Base of a spring-loaded torch mount on a robot arm. When knocked, the torch's holder moves toward this base and trips a switch.

Datum: the insulator's face, z = 0, outward positive.
- A steel hub, 36 mm across and 6 mm high, stands on it. Three M4 cone-point screws at 60°, 200° and 320°, z = 3.25, grip the hub.
- A spacer ring, 41 mm bore, lies from z = 6.5 to 10.5, then a tubular body of the same bore. Three M3 screws at 23 mm radius (0°, 120°, 240°) and a 3 mm pin at 180° join them to the base.
- Six springs, 10 mm across, at 13 mm radius every 60°, stand from z = 9.5 to 35.5. Together they press 460 N.
- The holder's back is at z = 33.5 and must stop after 6 mm.
- An M8 × 0.75 switch on the axis, 20.5 mm long from head to tags, is wired to an M5 socket at 90°, z = 3.25, sealed by an O-ring.
- 3,000 a year.

One turned piece of 6061-T6 can hold hub, springs, switch and stop in line, so nothing has to be adjusted.

Its back has a recess 36.04 mm across and 6.2 mm deep that slips over the hub. The 60 mm flange round it takes the cone-point screws, and the M3 heads sink into it from behind. A spigot just under 41 mm passes the spacer ring and enters the body, so the parts centre themselves.

Six pockets of 10.5 mm, 9 mm deep, keep the springs upright, with 2.5 mm of metal between neighbours. In the middle a 14 mm post rises to z = 27.5. Its end stops the holder after 6 mm, and the switch is screwed into it with its head sunk below the end, so a hard blow lands on the post.

The socket's O-ring needs a flat, so one is milled 0.5 mm deep into the rim. A 4 mm slot, open to the back, leads from there to the switch, where the wires can be soldered before the base goes onto its hub.

The model, in OpenSCAD:

```openscad
// Mount base. Here z = 0 lies 7.5 mm behind the insulator's face, so each z is 7.5 more than one measured from that face.

$fn = 96;
eps = 0.01;

BOND = 0.02;
TIGHT = 0.01;
LEAD_IN = 0.5;
clear_3 = 3.4;

disc = 7.5;
base_r = 30;
base = 14;
bore_r = 20.5;
spigot = 26;
screw_r = 23;
screw_seat = 11;
spring_r = 13;
spring = 10;
spring_z = 17;
post_r = 7;
stop = 35;
room_r = 5;
pin = 3;
dowel = 180;
switch_head = 2;
socket = 90;
socket_flat = 29.5;
cross_z = 10.75;
slot = 4;
slot_z = 16;
skin = 0.001;  // between the end of the leads' slot and the socket's seat

hub_r = 18;
hub_length = 6;
set_screws = [60, 200, 320];

mount_screws = [0, 120, 240];
mount_seats = [0:60:300];

module circle_of(radius, angles, z = 0) {
    for (a = angles) rotate(a) translate([radius, 0, z]) children();
}

// Places round the axis whose z points outward.
module radial(radius, angles, z = 0) {
    for (a = angles) translate([0, 0, z]) rotate(a) translate([radius, 0, 0]) rotate([0, 90, 0]) children();
}

// A hole down from z = 0.
module hole(r, depth) {
    translate([0, 0, -depth]) cylinder(r = r, h = depth + eps);
}

module mount_base_profile() {
    spigot_r = bore_r - BOND;
    recess = hub_r + BOND;
    floor_z = disc + hub_length + 0.2;
    polygon([
        [recess, disc + LEAD_IN], [recess + LEAD_IN, disc],
        [base_r - 0.3, disc], [base_r, disc + 0.3],
        [base_r, base - 0.4], [base_r - 0.4, base],
        [spigot_r, base],
        [spigot_r, spigot - LEAD_IN], [spigot_r - LEAD_IN, spigot],
        [post_r, spigot],
        [post_r, stop - 0.5], [post_r - 0.5, stop],
        [5.2, stop], [5.2, stop - switch_head],
        [4, stop - switch_head], [4, stop - 10],
        [room_r, stop - 10],
        [room_r, floor_z + LEAD_IN], [room_r + LEAD_IN, floor_z],
        [recess, floor_z]
    ]);
}

difference() {
    rotate_extrude($fn = 192) mount_base_profile();

    circle_of(screw_r, mount_screws, disc - eps) {
        cylinder(d = clear_3, h = base - disc + 2 * eps);
        cylinder(r = 3, h = screw_seat - disc + eps);
    }
    circle_of(screw_r, [dowel], base)
        hole(pin / 2 - TIGHT, base - disc + eps);
    circle_of(spring_r, mount_seats, spigot)
        hole(spring / 2 + 0.25, spigot - spring_z);
    radial(base_r, set_screws, cross_z)
        hole(2, base_r - hub_r + 1);

    radial(socket_flat, [socket], cross_z) {  // a flat for the socket's O-ring
        translate([-base / 2, -base / 2, 0]) cube([base, base, 2]);
        hole(2.5, 7.5);
        hole(2.25, 10);
    }

    // for the socket's leads, open to the back
    translate([0, 0, disc - eps]) rotate(socket)
        linear_extrude(slot_z - disc + eps)
            hull() {
                circle(d = slot);
                translate([hub_r + 2 - skin, 0]) circle(d = slot);
            }
}
```
